On the wrist of a wafer robot stands a small frameless motor that turns the hand. Its stator and shaft bearings need a housing.

Heights from the hub face it stands on:
- Hub: a 29 mm bore through a 7 mm web, in a recess 43.4 mm across. Four M3 × 12 screws come up through the web on a 35 mm circle.
- Two bearings 17 × 26 × 5 mm: one at 0 to 5 mm, pressed in, one at 12 to 17 mm, with a sliding fit.
- Stator: 40 mm across, stack from 23 to 47 mm, glued. Its windings, 37 mm across, reach 3.6 mm beyond each end. The air gap to the rotor is 0.4 mm.
- Cap on top at 72 mm: spigot 40 mm across and 6 mm deep, two M2.5 side screws at 69 mm, each a quarter turn from the tube named below, which their heads would hit.
- A cover of 52 mm bore goes over everything, with a 3.2 mm tube standing 23.75 mm from the axis.
- 3,060 rpm; 150 a year.

The 0.4 mm air gap decides how this is made. Stator seat, upper bearing seat and outside are turned in one chucking. The lower bearing's seat opens downward and needs a second one, and the rotor runs true in the stator only if that seat is true as well: the bearings' middles are 12 mm apart and the stack ends 32.5 mm above the upper one, so an error in the lower seat grows 2.7 times there. The outside is therefore clocked for the second chucking, to bring the lower seat within 0.01 mm of the upper one's axis; the rotor then strays by less than 0.03 mm. It is turned from aluminium, which also leads the motor's heat down into the hub.

The outside is 43 mm. That leaves a 1.5 mm wall round the stator, and 0.65 mm to the tube beside it.

The stator goes in from above, into a 40.05 mm bore, and lands on a small step at 23 mm. Below the step the bore is 39 mm, which clears the windings. The same 40.05 mm bore takes the cap's spigot at the top.

The lower bearing's seat is 25.99 mm for a press fit, the upper one 26 mm so that its ring can slide. Between them the bore narrows to 24 mm.

A 28.96 mm pilot, 3 mm long, centres the housing in the hub, and four M3 threads beside it take the screws.

CAD program (FreeCAD, mm):

```python
"""Yaw housing."""

import math
import FreeCAD as App
import Part
from FreeCAD import Vector

YAW_D = 43
YAW_H = 72
YAW_PCD = 35
YAW_PILOT = 29
YAW_SPAN = 12
STATOR_Z = YAW_SPAN + 11
PITCH = {2.5: 0.45, 3: 0.5, 4: 0.7, 5: 0.8, 6: 1, 8: 1.25}
CORE = {2.5: 2.05, 3: 2.5, 4: 3.3, 5: 4.2, 6: 5, 8: 6.8}
CLEAR = {2.5: 2.9, 3: 3.4, 4: 4.5, 5: 5.5, 6: 6.6}


def polar(r, angle, z=0):
    return Vector(r * math.cos(math.radians(angle)), r * math.sin(math.radians(angle)), z)


def ring(d, count, start=0):
    return [polar(d / 2, start + 360 * k / count) for k in range(count)]


def facing(angle, r, z):
    """A point at that angle and its outward direction."""
    return polar(r, angle, z), polar(1, angle)


def disc(d, z0, z1, points):
    return [Part.makeCylinder(d / 2, abs(z1 - z0), p + Vector(0, 0, min(z0, z1))) for p in points]


def tapped(m, face, depth, points, deeper=3):
    """A blind thread, upward if depth is positive, drilled so many pitches deeper."""
    return (disc(m, face, face + depth, points)
            + disc(CORE[m], face, face + depth + math.copysign(deeper * PITCH[m], depth), points))


def side_hole(d, depth, places):
    """A hole that goes inward from each place, from just outside it."""
    return [Part.makeCylinder(d / 2, depth + 1, p - out * depth, out) for p, out in places]


def section(corners):
    """The half section of a turned piece, from corners (diameter, z, chamfer)."""
    points = []
    for k, (d, z, *edge) in enumerate(corners):
        here = Vector(d / 2, 0, z)
        if edge:
            for n in (corners[k - 1], corners[(k + 1) % len(corners)]):
                along = Vector(n[0] / 2, 0, n[1]) - here
                along.normalize()
                points.append(here + along * edge[0])
        else:
            points.append(here)
    return Part.Face(Part.makePolygon(points + [points[0]]))


YAW_SECTION = [(25.99, -3, 0.3), (YAW_PILOT - 0.04, -3, 0.5), (YAW_PILOT - 0.04, 0), (YAW_D, 0, 0.5), (YAW_D, YAW_H, 0.3), (40.05, YAW_H, 0.4), (40.05, STATOR_Z), (39, STATOR_Z), (39, YAW_SPAN + 5),
               (26, YAW_SPAN + 5, 0.4), (26, YAW_SPAN), (24, YAW_SPAN), (24, 5), (25.99, 5)]
YAW_CAP_HOLES = [facing(a, YAW_D / 2, YAW_H - 3) for a in (90, 270)]

housing = section(YAW_SECTION).revolve(Vector(0, 0, 0), Vector(0, 0, 1), 360)
for hole in tapped(3, 0, 7, ring(YAW_PCD, 4, 45)) + side_hole(CLEAR[2.5], 3, YAW_CAP_HOLES):
    housing = housing.cut(hole)

result = housing.removeSplitter()
Part.show(result)
```
